- Lines up a connector with its card before any of the fine contact tails reach their holes. Two are used in each connector.
- Datum: z = 0 on the seating face, where connector and card meet; the post's axis is vertical.
- Card, below: plain hole of 0.50 mm.
- Tails beside it reach z = -1.41 and must enter clearly later.
- Connector base, above: blind hole of 0.84 mm, 1.8 mm deep, with three crushable ribs standing in to a 0.74 mm circle. The post goes in from below and must stay in when the connector is handled.
- Nothing but the locating end may stand out of the seating face, which has to sit flat.
- Indoor and vehicle electronics, -55 to 105 °C.
- 200,000 a year.

Two diameters are needed, one for each hole. Cold heading makes both from brass wire of the larger size with hardly any scrap: the 0.45 mm pin is extruded in one blow, and the post is then barrel plated with nickel.

The pin has 0.025 mm of play a side in the card. It reaches z = -2.5, so it is 1.09 mm into its hole before the first tail arrives. A 0.06 mm chamfer leads it in.

The stud is 0.8 mm across and 1.8 mm long. It clears the hole's wall and is gripped only by the three ribs, with 0.06 mm of interference on diameter, so it needs no knurl. A cone 0.15 mm high joins stud to pin. The press tool pushes on it, and it ends inside the hole, so the seating face stays clear.

The model, in FreeCAD:

```python
"""Guide post."""

import FreeCAD as App
import Part
from FreeCAD import Vector

POST_D, POST_L, POST_LEAD = 0.45, 2.5, 0.06
STUD_D, STUD_L, STUD_CONE = 0.8, 1.8, 0.15  # its end in the base, pressed home by the cone


def post_profile():
    """Corners as (radius, z), from the tip to the stud's end; z = 0 on the seating face."""
    pin, stud = POST_D / 2, STUD_D / 2
    return [(0, -POST_L), (pin - POST_LEAD, -POST_L), (pin, POST_LEAD - POST_L), (pin, 0),
            (stud, STUD_CONE), (stud, STUD_L - POST_LEAD), (stud - POST_LEAD, STUD_L), (0, STUD_L)]


points = [Vector(r, 0, z) for r, z in post_profile()]
profile = Part.Face(Part.makePolygon(points + points[:1]))
result = profile.revolve(Vector(0, 0, 0), Vector(0, 0, 1), 360)

Part.show(result)
```
